In a satellite's reaction wheel, this part joins the motor's magnet rotor to a stainless steel shaft and clamps the upper bearing.

Datum: the top of that bearing's inner ring (bore 8 mm, outside 12.5 mm), z upward. Above it the shaft has a diameter of 6.98 mm and ends at z 13.5, with an M3 thread for an M3x8 screw. A fixed lip with a 19 mm bore surrounds the axis up to z 2. The magnet rotor has a 17 mm bore, is 12 mm long, weighs 22 g, and must rest at z 5. Its air gap is only 0.4 mm. Below it, windings leave a 28 mm circle free.

The torque reaches 0.04 N m both ways at up to 5,000 rpm, and launch gives 15 g. One a year.

It is turned from 303 stainless, so it expands with the shaft. Bore and rotor seat must run true to each other, as the air gap is 0.4 mm.

A nose of 10 mm diameter reaches down through the lip and presses on the inner ring alone. Above the lip, a collar of 20 mm diameter and 1.5 mm thickness offers the rotor its shoulder at z 5. It clears the lip by 1.5 mm and the windings by 4 mm. The seat is 16.97 mm for a bonded fit and as long as the rotor.

The 7 mm bore ends at z 14 under a 3 mm crown with a hole for the M3. The shaft stops 0.5 mm short of the crown, so the screw clamps the hub on the bearing and not on the shaft's end.

Since the torque reverses, the bore is bonded too. Over 13 mm of length, 0.04 N m loads the bond with about 0.04 MPa.

The model, in build123d:

```python
"""Rotor hub. Here z counts from the underside of the wheel, so the top of the bearing's inner ring, the brief's datum, lies at z = 45."""

from build123d import *

CLEAR = {2.5: 2.9, 3: 3.4, 4: 4.5, 6: 6.6}
LEAD_IN = 0.5
BEARING_W = 7
UPPER_BEARING_Z = 38
SHOULDER_D = 10
FRAMELESS_MOTOR_STACK = 8  # length of the lamination stack
FRAMELESS_MOTOR_BORE = 17  # rotor's bore
STATOR_H = FRAMELESS_MOTOR_STACK
ROTOR_BORE = FRAMELESS_MOTOR_BORE
STATOR_Z, ROTOR_H = 52, STATOR_H + 4
ROTOR_Z = STATOR_Z - (ROTOR_H - STATOR_H) / 2
HUB_BORE = 7
HUB_COLLAR_D = 20
HUB_COLLAR_T = 1.5
HUB_CROWN = 3


def half_section(*points):
    """The half section of a turned piece, from (diameter, z) corners."""
    with BuildSketch(Plane.XZ) as section:
        Polygon(*[(d / 2, z) for d, z in points], align=None)
    return section.sketch


LIP_Z, HUB_TOP = UPPER_BEARING_Z + BEARING_W, ROTOR_Z + ROTOR_H
E = LEAD_IN
HUB_NOSE = [(SHOULDER_D, LIP_Z), (SHOULDER_D, ROTOR_Z - HUB_COLLAR_T), (HUB_COLLAR_D, ROTOR_Z - HUB_COLLAR_T)]
HUB_SEAT = [(HUB_COLLAR_D, ROTOR_Z), (ROTOR_BORE - 0.03, ROTOR_Z), (ROTOR_BORE - 0.03, HUB_TOP - E), (ROTOR_BORE - 0.03 - 2 * E, HUB_TOP)]
HUB_INSIDE = [(CLEAR[3], HUB_TOP), (CLEAR[3], HUB_TOP - HUB_CROWN), (HUB_BORE, HUB_TOP - HUB_CROWN), (HUB_BORE, LIP_Z + 0.3), (HUB_BORE + 0.6, LIP_Z)]

with BuildPart() as hub:
    revolve(half_section(*HUB_NOSE, *HUB_SEAT, *HUB_INSIDE), Axis.Z)

result = hub.part
```
